A fence on a meat saw's table sets the thickness of the slice. It is carried by a single rod that slides in a holder on the table's rear edge and is clamped there by a thumb screw.

Positions, measured from the table's rear edge:

- the blade's near side is 232 mm in front;
- the holder reaches 26 mm behind, with a 12.1 mm bore.

The fence has a 12.1 mm socket, 19 mm deep, whose floor lies 5 mm behind the fence's face. A set screw holds the rod in it.

The fence must close to 2 or 3 mm from the blade and never touch it, even when the thumb screw is loose. Meat may press with 20 N on the fence's free end, 216 mm from the rod.

It is washed daily. 1,200 a year.

The two bores fix the diameter at 12 mm. Bright 304 bar has that size as bought and stands washing, so the rod is only cut off, faced, chamfered, grooved and passivated.

The stop has to be on the rod, since the thumb screw may be loose. A spring clip in a groove near the rear end meets the holder's outer face. For 2.5 mm of gap at the blade it must sit 232 − 2.5 − 5 + 26 = 250.5 mm from the fence's end. The groove is 1.3 mm wide and 10 mm across its floor, and the rod ends at 254 mm. The clip goes on after the rod is through the holder.

At the thinnest slice about 205 mm of rod stands free. Then 20 N on the fence's end bends it with only 25 MPa, but the end swings by about 1 mm. A thicker rod would need larger bores.

The model, in CadQuery:

```python
"""Long rod. z = 0 is its end on the floor of the fence's socket, and z runs toward the rear."""

import cadquery as cq

ROD_D = 12
SIDE_ROD = 254
STOP_GROOVE = (10, SIDE_ROD - 3.5, 1.3)  # DIN 6799 10: its clip stops the side fence 2.5 short of the blade


def groove(d, start, width, out=20):
    return cq.Workplane("XY", origin=(0, 0, start)).circle(out).circle(d / 2).extrude(width)


def rod(d, length, chamfer=0.5):
    """A shaft, chamfered at both ends."""
    return cq.Workplane("XY").circle(d / 2).extrude(length).faces("<Z or >Z").edges().chamfer(chamfer)


result = rod(ROD_D, SIDE_ROD).cut(groove(*STOP_GROOVE))
```
